The motor of our model plane has to be fixed to a plastic firewall that can be reached only from behind once the plane is built. Design the adapter between them.

Take the motor's axis as datum. The firewall has four M3 inserts, 4 mm deep, on a 24 mm square, and a round window 25.4 mm across. The motor is 27.8 mm in diameter. Its base has four M3 holes, 5.5 mm deep: two 16 mm apart and two 19 mm apart on the line at right angles. All screws are M3 x 6 with heads 5.7 mm across.

The motor gives up to 0.29 N·m and 20 N of thrust, and it gets warm. We build 5,000 planes a year, with one motor each.

The motor's own screws must enter from the firewall's side, so they go in first, on the bench. The adapter then needs a second set of screws that a driver can reach past the motor.

A cross does both. Its middle is a disc 26 across with the motor's four holes, and the heads of those screws sit in the firewall's window. Four arms, 7.4 wide, carry the outer holes on the 24 square, 17 from the axis. There a screw head just clears the motor's rim, by 0.2.

I laser-cut it from 2 mm aluminium 6061-T6, which also draws heat from the motor. With 2 mm under the head, an M3 x 6 screw has 4 left for the thread: the full depth of the inserts, and short of the bottom in the motor. The loads are small. Torque puts 0.29 / 0.017 / 4 = 4.3 N on each outer screw, and thrust bends each arm with about 8 MPa.

The model, in CadQuery:

```python
"""Motor cross."""

import math
import cadquery as cq

CROSS_T = 2
MOTOR_HOLES = (16, 19)
CROSS_PITCH = 24
CROSS_HOLES = [(u * CROSS_PITCH / 2, v * CROSS_PITCH / 2) for u in (1, -1) for v in (1, -1)]
BASE_HOLES = [(r / 2 * math.cos(math.radians(a)), r / 2 * math.sin(math.radians(a))) for r, a in zip(MOTOR_HOLES * 2, (0, 90, 180, 270))]

cross = cq.Workplane("XY").circle(13).extrude(CROSS_T)
for turn in (45, -45):
    arm = cq.Workplane("XY").slot2D(CROSS_PITCH * math.sqrt(2) + 7.4, 7.4, turn).extrude(CROSS_T)
    cross = cross.union(arm)

result = (
    cross.faces(">Z")
    .workplane(origin=(0, 0, CROSS_T))
    .hole(2 * 4)
    .pushPoints(CROSS_HOLES + BASE_HOLES)
    .hole(2 * 1.7)
)
```
